- Joins the roots of a drone's two tail fins inside its slim foam tail.
- Datum: the point on the centre line where the planes of the fins meet. The fins rise at 35° to each side.
- Each fin's tube sits in a sleeve 8 across. The sleeves lie in those planes, and their inner ends stop 10 from the datum. They are pushed in from outside after this part is in the tail.
- Each fin gives up to 12 N of lift, which puts about 2 N m into its sleeve.
- Three motor leads and two flat servo cables pass through side by side, 21 wide in all, 23 above the datum.
- The tail's outside here is 58 wide, and reaches from 19 below the datum to 40 above, with rounded corners. Some foam must remain all round.
- 600 a year.

Held in foam alone, each sleeve would work loose under 2 N m. One plate across the tail lets the two sleeves bear on each other.

It is plywood 6 thick, laser-cut, which glues well to both foam and carbon. The outline is 50 wide and 49 high and follows the tail's section, with a few millimetres of foam left outside it.

Two slots 8.1 wide run in at 35° from the edges and end 9 from the datum. They are open outward, because the sleeves arrive last, and their closed ends leave 1 beyond the sleeves.

A window of 22 x 10 above the slots passes the cables. About 5.5 of wood remains between it and each slot, so the plate stays in one piece.

The model, in FreeCAD:

```python
"""Tail bridge. Ties the two fin sleeves together; drawn in (x, z) from where the fins' planes meet."""

import math
import FreeCAD as App
import Part
from FreeCAD import Vector

FIN_ANGLE = 35
FIN_APEX_Z = 183
FIN_SLEEVE_D = 8
BRIDGE_T = 6
BRIDGE_SLOT_FROM = 9
BRIDGE_WINDOW = (22, 10, 206)
BRIDGE = [(14, 169.5), (24, 182), (25, 200), (22, 211), (12, 218.5)]  # x and height round its right side
GLUE = 0.1


def bridge_corners(grow=0):
    right = [(x + grow, z + math.copysign(grow, z - 200)) for x, z in BRIDGE]
    return right + [(-x, z) for x, z in reversed(right)]


width, height, middle = BRIDGE_WINDOW
points = [Vector(x, z - FIN_APEX_Z, 0) for x, z in bridge_corners()]
part = Part.Face(Part.makePolygon(points + points[:1])).extrude(Vector(0, 0, BRIDGE_T))

slot_width = FIN_SLEEVE_D + GLUE
slot = Part.makeBox(40, slot_width, BRIDGE_T, Vector(BRIDGE_SLOT_FROM, -slot_width / 2, 0))
slots = [slot.rotated(Vector(0, 0, 0), Vector(0, 0, 1), angle) for angle in (FIN_ANGLE, 180 - FIN_ANGLE)]

window = Part.makeBox(width, height, BRIDGE_T, Vector(-width / 2, middle - FIN_APEX_Z - height / 2, 0))
window = window.makeFillet(3, [e for e in window.Edges if e.BoundBox.ZLength > BRIDGE_T / 2])

result = part.cut(slots + [window])
Part.show(result)
```
